Keeps a 15 kg spool of welding wire on its plastic hub, and comes off at every change of spool. Distances run outward from the spool's outer face.

- The hub's end has an M48 × 2 outside thread that stands out 13.6 mm.
- The spool's bore is 52 mm. Round it lies a hub tube of 60 mm outside diameter, then open spokes, set back 16 mm.
- A 44 mm thumb nut stays on the spindle's end, and this part must pass over it.
- A clear guard begins 22 mm out.
- Sideways push of the spool when the robot stops hard: 100 N.
- It must come loose by tool if it has tightened itself, and must not bind in dust without oil.
- 300 a year.

A ring nut turned from acetal suits a thread that is worked often, dry and dusty: it slides on the plastic hub without oil and does not rust. The load is trivial, 100 N over six turns of a 48 mm thread.

The nut is 76 mm across, so it covers the spool's 52 mm bore and the whole rim of the hub tube, on which it bears. At 12 mm high it uses almost all of the free thread, yet ends inside it and 10 mm short of the guard. The M48 thread runs right through, and its crests, at nearly 46 mm, pass the 44 mm thumb nut.

Eight 6 mm holes on a 62 mm circle take a pin spanner. With eight of them, one pair is always in easy reach. They go right through, so dust falls out. The outer edge has a 2 mm chamfer for the hand.

The part in FreeCAD (millimetres):

```python
"""Hub nut. z runs outward along the spindle; the spool's outer face, on which the nut bears, is at z = 304."""

import math
import FreeCAD as App
import Part
from FreeCAD import Vector


def ring(circle, count):
    """Evenly spaced spots on a bolt circle."""
    turns = [math.radians(360 * k / count) for k in range(count)]
    return [(circle / 2 * math.cos(t), circle / 2 * math.sin(t)) for t in turns]


def rim(shape, level):
    """The circular edge of a plain disc at that height."""
    return [e for e in shape.Edges if abs(e.CenterOfMass.z - level) < 1e-6]


SPOOL_Y, SPOOL_WIDE = 204, 100
HUB_THREAD = 48

SPOOL_END = SPOOL_Y + SPOOL_WIDE
NUT_D, NUT_HIGH, NUT_GRIPS = 76, 12, 8

nut = Part.makeCylinder(NUT_D / 2, NUT_HIGH, Vector(0, 0, SPOOL_END))
nut = nut.makeChamfer(1, rim(nut, SPOOL_END))
nut = nut.makeChamfer(2, rim(nut, SPOOL_END + NUT_HIGH))

cuts = [Part.makeCylinder(HUB_THREAD / 2, NUT_HIGH + 2, Vector(0, 0, SPOOL_END - 1))]
cuts += [Part.makeCylinder(6 / 2, NUT_HIGH + 2, Vector(x, y, SPOOL_END - 1)) for x, y in ring(62, NUT_GRIPS)]  # for a pin spanner

result = nut.cut(cuts)
Part.show(result)
```
